- The visible upper body of a white desk robot, open at the top for a moving head.
- Datum: body axis, face toward -y, heights from the desk.
- Below, at height 70, it continues a lower shell 155 wide, 81 to the front and 77.5 to the back. That shell's lip rises 2, its outer face 1.15 in from the skin.
- Four M3 x 6 screws come up through 2 mm plates whose tops are at height 100, at x ±30, y -59.5 and x ±37, y 57.
- Inside, servo blocks 44 wide (58 across their screw ears, 57 from the axis) reach 71 from the axis at -30°, 90° and 210°. Screw heads and leads on their backs reach 73, up to height 90; above that the leads bend inward, to 71 at height 95 and to within 66 of the axis at their tops, at 97.
- The head tilts 40° each way. Its face then crosses the front wall at height 201, its back the rear wall at 175, and its lowest side corner comes down to 151.
- Handled daily; no screws in view. 10,000 a year.

The head's sweep draws the rim: about 190 high in front, 140 at the sides and 171 at the rear. From the front that hides the mechanism, and it still clears a full tilt. From the side and from behind, the upper ends of the neck's rods show between the rim and a level head, whose underside is at 186.

The shell is white ABS, 2.2 mm thick, and narrows upward from the seam with extra draft, so it leaves the mould along the body's axis. At the seam a step 2.15 mm deep takes the lower shell's lip with 0.15 mm of play.

The screws arrive well inside the walls. Each therefore gets a boss with a brass M3 insert, tied to the wall by a stay that thickens upward for draft, from 0.7 mm at its foot in front and from 1.1 mm at the rear. The front lugs are only 9 mm high, with the mould open above them; a point on each runs up its stay as a gusset. The rear bosses run up into the sloping back.

The front stays run 85 mm up to the rim. From 1.1 mm at the foot, with 0.6° of draft a side, they would be 2.9 mm thick there, more than the 2.2 mm wall they join, and sink marks would show on the white front. The points on the lugs would be 3 mm wide where they meet the wall. So the front stays start at 0.7 mm, and stays and points have only 0.25° a side; their slots in the steel are polished lengthwise, so that they still let go. At the rim the stays end at 1.4 mm and the points at 1.5 mm, about two thirds of the wall.

The model, in build123d:

```python
"""Upper shell."""

import math
from functools import cache
from build123d import *

WALL = 2.2  # shells
DRAFT = 1
FINE_DRAFT = 0.6  # ribs, bosses and bores
LIP_HIGH, LIP_IN, LIP_PLAY = 2, 1.15, 0.15  # the step that locates two shells
SHUT_OFF = 3  # where steel shuts on steel
LEAD_IN = 0.4
ROOT = 0.5
PILOT = {2: 1.6, 2.6: 2.1}  # for thread-forming screws
INSERT_LONG = 4
SEAM_Z = 70
BODY_FULL = 2.5
BODY_HALF = (77.5, 81, 77.5)
BODY_IN_100_ABOVE = (15.5, 4.5, 24)
BODY_IN_50_BELOW = (9.5, 11, 8)
RIM = [(-90, 195), (-75, 191), (-58, 180), (-44, 163.5), (-29, 143.5), (-17, 139.5), (-5, 142.5), (20, 152), (40, 162), (62, 181)]  # y, z
FRONT_POST, REAR_POST = (30, -59.5), (37, 57)
POSTS = [(s * x, y) for x, y in (FRONT_POST, REAR_POST) for s in (-1, 1)]
POST_TOP = 100
LUG_D = 7
LUG_HIGH = 9
OVER_LUG, GUSSET_FROM, FRONT_STAY, REAR_STAY = 9, 0.3, 88, 50  # the room over a front lug, where its gusset starts, and the heights of the stays
FRONT_DRAFT = 0.25  # front stays and lugs, in slots polished lengthwise; keeps them near two thirds of the wall at the rim
X = Vector(1, 0, 0)
Z = Vector(0, 0, 1)
CUT = Mode.SUBTRACT


def tan(degrees):
    return math.tan(math.radians(degrees))


def peg(at, way, long, d, draft=0.0):
    """A round boss or core that starts with diameter d, and widens by its draft."""
    plane = Plane(at, z_dir=way)
    return Solid.make_cone(d / 2, d / 2 + long * tan(draft), long, plane) if draft else Solid.make_cylinder(d / 2, long, plane)


def pilot(at, way, deep, d):
    """A hole with a lead-in at its mouth; one for a thread-forming screw has draft."""
    return peg(at, way, deep, d, -FINE_DRAFT * (d in PILOT.values())).fuse(peg(at, way, LEAD_IN, d + 2 * LEAD_IN, -45))


def hollow(part, edge):
    """Whether two faces of the part meet at that edge in a sharp inside corner."""
    at = edge @ 0.5
    normals = [face.normal_at(at) for face in part.faces() if edge in face.edges()]
    return len(normals) == 2 and normals[0].get_angle(normals[1]) > 30 and part.is_inside(at + (normals[0] - normals[1]).normalized() * 0.02)


def upright_roots(part, high):
    """The sharp inside corners that rise by so much or more."""
    return ShapeList(edge for edge in part.edges() if abs((edge @ 1 - edge @ 0).Z) >= high and hollow(part, edge))


def slab(at, way, long, size, r=0.0, draft=0.0, across=X):
    """A rectangle with round corners, drawn out along way; it widens by its draft."""
    rims = []
    for rise in (0, long):
        grow = rise * tan(draft)
        rim = Wire.make_rect(size[0] + 2 * grow, size[1] + 2 * grow)
        rims.append(Plane(at, across, way).offset(rise) * (rim.fillet_2d(r + grow, rim.vertices()) if r else rim))
    return Solid.make_loft(rims, ruled=True)


def oval(plane, half, low, high, full):
    """A rounded square, half wide to each side, from low to high; full is 2 for an ellipse."""
    points = []
    for k in range(32):
        s, c = math.sin(k * math.tau / 32), math.cos(k * math.tau / 32)
        reach = (abs(s) ** full + abs(c) ** full) ** (-1 / full)
        points.append(plane.from_local_coords((half * reach * s, (high + low) / 2 - (high - low) / 2 * reach * c)))
    return Wire([Edge.make_spline(points, periodic=True, parameters=list(range(33)))])


def body_sizes(z, inset=0.0):
    """Side, front and back of the body at height z, inset from its skin."""
    pulls, span = (BODY_IN_100_ABOVE, 100) if z > SEAM_Z else (BODY_IN_50_BELOW, 50)
    way = abs(z - SEAM_Z)
    return [half - pull * (way / span) ** 2 - way * tan(DRAFT) - inset * math.hypot(1, 2 * pull * way / span**2) for half, pull in zip(BODY_HALF, pulls)]


def body_section(z, inset=0.0, edge=0.0, like=None):
    side, front, back = (size - edge for size in body_sizes(z if like is None else like, inset))
    return oval(Plane.XY.offset(z), side, -front, back, BODY_FULL)


@cache
def chest(inset=0.0):
    """The body above its seam, before the rim is cut."""
    return Solid.make_loft([body_section(SEAM_Z + (RIM[0][1] - SEAM_Z) * k / 6, inset) for k in range(7)])


def body_step(inset, low, high, draft=0.0):
    return Solid.make_loft([body_section(z, inset, -(z - SEAM_Z) * tan(draft), SEAM_Z) for z in (low, high)], ruled=True)


def over_rim():
    """All that lies above the rim of the upper shell."""
    line = [Vector(-100, y, z) for y, z in RIM]
    corners = [line[-1], Vector(-100, 100, line[-1].Z), Vector(-100, 100, 260), Vector(-100, line[0].Y, 260), line[0]]
    rim = Wire([Edge.make_spline(line), *(Edge.make_line(a, b) for a, b in zip(corners, corners[1:]))])
    return Solid.extrude(Face(rim), X * 200)


def rounded_outline(corners):
    """A face through corners (x, y, radius)."""
    face = Face(Wire.make_polygon([(x, y, 0) for x, y, _ in corners]))
    for x, y, r in corners:
        face = face.fillet_2d(r, [face.vertices().sort_by_distance((x, y, 0))[0]])
    return face


def to_wall(x, y):
    """The way from a screw post to the nearest wall."""
    return Vector(math.copysign(tan(30), x), math.copysign(1, y)).normalized()


def over_front_lugs():
    """What is open from above, over the two front lugs; it widens like a shut-off, and still passes the rim."""
    return [slab(Vector(x, y, POST_TOP + LUG_HIGH) + to_wall(x, y) * (GUSSET_FROM - OVER_LUG / 2), Z, FRONT_STAY, (OVER_LUG, OVER_LUG), 2, SHUT_OFF, to_wall(x, y)) for x, y in POSTS if y < 0]


def front_lug(x, y):
    """A boss that is pointed toward the wall; its point runs on up the stay as a gusset."""
    rims = []
    for rise in (0, FRONT_STAY - 1):
        r = LUG_D / 2 + rise * tan(FRONT_DRAFT)
        tip = r * math.sqrt(2)
        drop = rounded_outline([(tip, 0, 0.3), (0, tip, r - 0.2), (-tip, 0, r - 0.2), (0, -tip, r - 0.2)])
        rims.append(Plane((x, y, POST_TOP + rise), to_wall(x, y), Z) * drop.outer_wire())
    return Solid.make_loft(rims, ruled=True)


front, rear = POSTS[:2], POSTS[2:]
stays = [slab(Vector(x, y, POST_TOP) + to_wall(x, y) * 13, Z, high, (22, thick), 0, draft, to_wall(x, y))
         for places, high, thick, draft in ((front, FRONT_STAY, 0.7, FRONT_DRAFT), (rear, REAR_STAY, 1.1, FINE_DRAFT)) for x, y in places]
bosses = [front_lug(x, y) for x, y in front] + [peg((x, y, POST_TOP), Z, 60, LUG_D, FINE_DRAFT) for x, y in rear]
with BuildPart() as shell:
    add(chest())
    add(chest(WALL), mode=CUT)
    add([stay & chest(WALL / 2) for stay in stays])
    fillet(upright_roots(shell.part, 30), ROOT)
    add([boss & chest(WALL / 3) for boss in bosses])
    add(over_front_lugs(), mode=CUT)
    add(body_step(LIP_IN - LIP_PLAY, SEAM_Z, SEAM_Z + LIP_HIGH + LIP_PLAY, -DRAFT), mode=CUT)
    add([pilot((x, y, POST_TOP), Z, INSERT_LONG, 4) for x, y in POSTS], mode=CUT)
    add([peg((x, y, POST_TOP + INSERT_LONG), Z, deep, 3.8, -FINE_DRAFT) & chest(WALL - 0.2) for places, deep in ((front, 3), (rear, 34)) for x, y in places], mode=CUT)
    add(over_rim(), mode=CUT)

result = shell.part
```
